Five rarely used adjusters and two lockout switches sit at the back of a monitor, on a panel screwed across its chassis. Take the panel's centre and its mounting plane as datum. The chassis has M4 nuts at x = ±192, y = ±25, in flanges whose inner edges are at x = ±180. The rear cover's collar ends 3 mm behind the plane.

On the inner side is a 220 × 50 mm board centred at x = −30. Its face lies 10 mm from the plane, and it is held at x = −130, 5 and 70, y = ±18. Its potentiometers have M7 bushes at x = −110 to −10, every 25 mm. Two slide levers, 3 × 4 mm, at x = 25 and 50 move 4 mm along y. Pushing on a knob may take 50 N. No opening may be wider than 4 mm. Flame class V-0; 20,000 a year.

The collar allows less than 3 mm of thickness, yet the panel spans 384 mm between its screws. I mould it in ABS V0, 406 × 90 mm and 2.5 mm thick. A plain plate would be too weak: 50 N in the middle gives 4,800 N·mm, or about 51 MPa, more than ABS bears. Two ribs along the long edges, 2 mm thick and 18 mm deep, bring this down to about 12 MPa. They are 350 mm long and so end 5 mm short of the chassis flanges.

Moulding also forms the board's supports. Six bosses, 10 mm high, take tapping screws directly, so no separate standoffs are needed.

The potentiometers pass through 7.3 mm holes and are held by their own nuts. The levers have slots 4 mm wide and 9 mm long, which leaves 0.5 mm at each end of their travel and keeps to the limit on openings. Ribs and bosses all point inward, so the mould opens straight.

CAD program (FreeCAD, mm):

```python
"""Control panel."""

import math

import FreeCAD as App
import Part
from FreeCAD import Vector

DRAFT = 0.6
SHEET_CORNER = 3
PANEL = (406, 90)
CONTROL_T = 2.5
PANEL_SPAN = 350
PANEL_RIB = (2, 18)
PANEL_SCREWS = [(u, v) for u in (-192, 192) for v in (-25, 25)]
PANEL_GAP = 10
BOARDS = {
    "control": ((220, 50), [(u, v) for u in (-100, 35, 100) for v in (-18, 18)]),
}
CONTROL_U = -30
POTS = [(-80 + 25 * i, 0) for i in range(5)]
LOCKOUTS = [(55, 0), (80, 0)]
SLIDE_TRAVEL = 4


def rounded_plate(length, width, radius, u=0, v=0):
    plate = Part.makeBox(
        length, width, CONTROL_T, Vector(u - length / 2, v - width / 2, 0)
    )
    upright = [e for e in plate.Edges if e.BoundBox.ZLength > CONTROL_T / 2]
    return plate.makeFillet(radius, upright)


def rectangle(length, width, z):
    x, y = length / 2, width / 2
    return Part.makePolygon(
        [
            Vector(-x, -y, z),
            Vector(x, -y, z),
            Vector(x, y, z),
            Vector(-x, y, z),
            Vector(-x, -y, z),
        ]
    )


panel = rounded_plate(*PANEL, SHEET_CORNER)

# Drafted ribs along the long edges, blended into the underside
rib_inset = 2 * PANEL_RIB[1] * math.tan(math.radians(DRAFT))
rib_v = (PANEL[1] - 3 * PANEL_RIB[0]) / 2
rib = Part.makeLoft(
    [
        rectangle(PANEL_SPAN, PANEL_RIB[0], 0),
        rectangle(PANEL_SPAN - rib_inset, PANEL_RIB[0] - rib_inset, -PANEL_RIB[1]),
    ],
    True,
    False,
)
panel = panel.fuse(
    [rib.translated(Vector(0, -rib_v, 0)), rib.translated(Vector(0, rib_v, 0))]
)
root = App.BoundBox(
    -PANEL_SPAN / 2 - 1, -rib_v - 2, -0.1, PANEL_SPAN / 2 + 1, rib_v + 2, 0.1
)
panel = panel.makeFillet(
    CONTROL_T / 2, [e for e in panel.Edges if root.isInside(e.CenterOfMass)]
)

# Screw, pot and lockout openings
openings = [Part.makeCylinder(4.5 / 2, CONTROL_T, Vector(u, v, 0)) for u, v in PANEL_SCREWS]
openings += [
    Part.makeCylinder(7.3 / 2, CONTROL_T, Vector(CONTROL_U + u, v, 0)) for u, v in POTS
]
lockouts = [
    rounded_plate(4, 5 + SLIDE_TRAVEL, 0.5, CONTROL_U + u, v) for u, v in LOCKOUTS
]
panel = panel.cut(openings + lockouts)

# Board standoffs with tapered pilot holes
base = Vector(0, 0, -PANEL_GAP)
standoff = Part.makeCone(3.1, 3.25, PANEL_GAP, base).cut(
    Part.makeCone(1.25, 1.15, PANEL_GAP, base)
)
standoffs = [
    standoff.translated(Vector(CONTROL_U + u, v, 0)) for u, v in BOARDS["control"][1]
]

result = panel.fuse(standoffs)
Part.show(result)
```
